This is the right half of the ball that houses a drone's zoom camera. Datum: the ball's centre, x along the tilt axis, to the right as one faces the lens, y back, z up, lens level.

- Behind the lens hood, the camera and its fittings reach 46.8 mm from the centre when the camera is slid right back to balance the ball.
- The fork that carries the ball has its inner faces at x 40 and y 53. Beside it, the round rim of its side cover, 44 to 49 mm across, reaches in to x 39.1.
- The camera's cradle ends at x 25, with M2 threads at y 0, z ±22.3. A 12 mm pivot tube passes out along x.
- A 3 mm stop pin in the fork, level and 16 mm behind the axis, reaches in to x 36. The ball tilts 20° up and 120° down and must stop 5 to 7° beyond; the motor then pushes with 8 N.
- The lens hood has a groove, 67 mm across, from 30 to 33.6 mm ahead of the centre.
- The left half meets this one at x 0; its lip, 96 mm across, enters by 2 mm.

Light weight matters. 200 a year.

Mouth, posts and groove all open along x, so a plain two-part mould could make the shell. But it would serve only 200 a year, and the 4 mm side would be prone to sink marks beside a 1.8 mm wall, so the shell is printed in PA12 powder.

It is a half sphere of 50 mm radius, 3 mm clear of the fork behind, with a 1.8 mm wall. That leaves 1.4 mm behind the camera's fittings at the end of its slide. Within 25 mm of the tilt axis the side is flat at x 38.5, 1.5 mm from the fork and 0.6 mm from the cover's rim.

There the wall is 4 mm thick, because it holds the stop groove: 2.9 mm deep, 3.8 mm wide, its centre line sweeping 150° at 16 mm radius. The pin reaches 2.5 mm into it.

Two 7 mm posts stand on the cradle. Their screw heads are sunk deep inside, so nothing projects toward the fork. A 13 mm hole clears the pivot tube.

At the front, a lip 3.2 mm thick with a 67.4 mm opening sits in the hood's groove. Closing the two halves traps the hood without screws.

The part in OpenSCAD (millimetres):

```openscad
// Right shell.

$fn = 96;
BALL_FN = 180;
eps = 0.01;

BALL_R = 50;
BALL_WALL = 1.8;
BALL_SIDE = 38.5;
PITCH_UP = 20;
PITCH_DOWN = 120;
OVERRUN = 5;
DRIVE_L = 15;
YOKE_X = 40;
PITCH_STOP_R = 16;
STOP_D = 3;
CRADLE_X = YOKE_X - DRIVE_L;
SHELL_SCREWS = [[0, -22.3], [0, 22.3]];
SHELL_SEAT = CRADLE_X + 2.4;
CENTRE = [[0, 0]];

// sketch axes x and z, facing -y
module front() {
    rotate([90, 0, 0]) children();
}

// sketch axes y and z, facing +x
module side() {
    rotate([90, 0, 90]) children();
}

// Revolves a closed outline of (diameter, z) about z.
module turned(points) {
    rotate_extrude($fn = BALL_FN)
        polygon([for (p = points) [p[0] / 2, p[1]]]);
}

// Round posts, d across from z0 to z1, at each spot.
module posts(spots, d, z0, z1) {
    for (p = spots)
        translate([p[0], p[1], z0]) cylinder(d = d, h = z1 - z0);
}

module arc_slot(r, start, sweep, width) {
    steps = 60;
    angles = [for (i = [0:steps]) start + sweep * i / steps];
    polygon(concat(
        [for (a = angles) (r + width / 2) * [cos(a), sin(a)]],
        [for (i = [steps:-1:0]) (r - width / 2) * [cos(angles[i]), sin(angles[i])]]
    ));
    for (a = [start, start + sweep])
        translate(r * [cos(a), sin(a)]) circle(d = width);
}

// Half a ball toward +x, ending in a flat or in a boss of (radius, x);
// it starts at x = -under.
module ball_half(r, flat, boss = [], under = 0) {
    steps = 24;
    a0 = -asin(under / r);
    a1 = asin(flat / r);
    side() rotate_extrude($fn = BALL_FN)
        polygon(concat(
            [[0, -under]],
            [for (i = [0:steps])
                let (a = a0 + (a1 - a0) * i / steps) r * [cos(a), sin(a)]],
            len(boss) > 0 ? boss : [[0, flat]]
        ));
}

module room() {
    difference() {
        ball_half(BALL_R - BALL_WALL, BALL_SIDE - 4, under = eps);
        front() translate([-50, -50, 30.2]) cube([100, 100, 29.8]);
        side() posts(SHELL_SCREWS, 7, CRADLE_X, BALL_SIDE);
    }
}

module brow() {
    front() intersection() {
        turned([[74, 25], [85.6, 25], [85.6, 27.6], [78, 32.6], [74, 32.6]]);
        translate([0, 0, 20]) cube([20, 50, 20]);
    }
}

// The ball's right half; its mouth grips the groove of the hood.
module ball_shell(hole) {
    difference() {
        union() {
            ball_half(BALL_R, 36.2, [[25.8, 37.6], [25, BALL_SIDE], [0, BALL_SIDE]]);
            brow();
        }
        room();
        front() {
            translate([-50, -50, 33.4]) cube([100, 100, 26.6]);
            posts(CENTRE, 67.4, 28, 40, $fn = BALL_FN);
        }
        side() {
            posts(CENTRE, hole, CRADLE_X, BALL_SIDE + eps);
            posts(SHELL_SCREWS, 2.4, CRADLE_X - eps, BALL_SIDE + eps);
            posts(SHELL_SCREWS, 4.3, SHELL_SEAT, BALL_SIDE + eps);
        }
    }
}

difference() {
    ball_shell(13);
    // groove for the pitch stop pin
    side() translate([0, 0, BALL_SIDE - 2.9])
        linear_extrude(height = 2.9 + eps)
            arc_slot(PITCH_STOP_R, PITCH_UP + OVERRUN, -PITCH_UP - PITCH_DOWN - 2 * OVERRUN, STOP_D + 0.8);
}
```
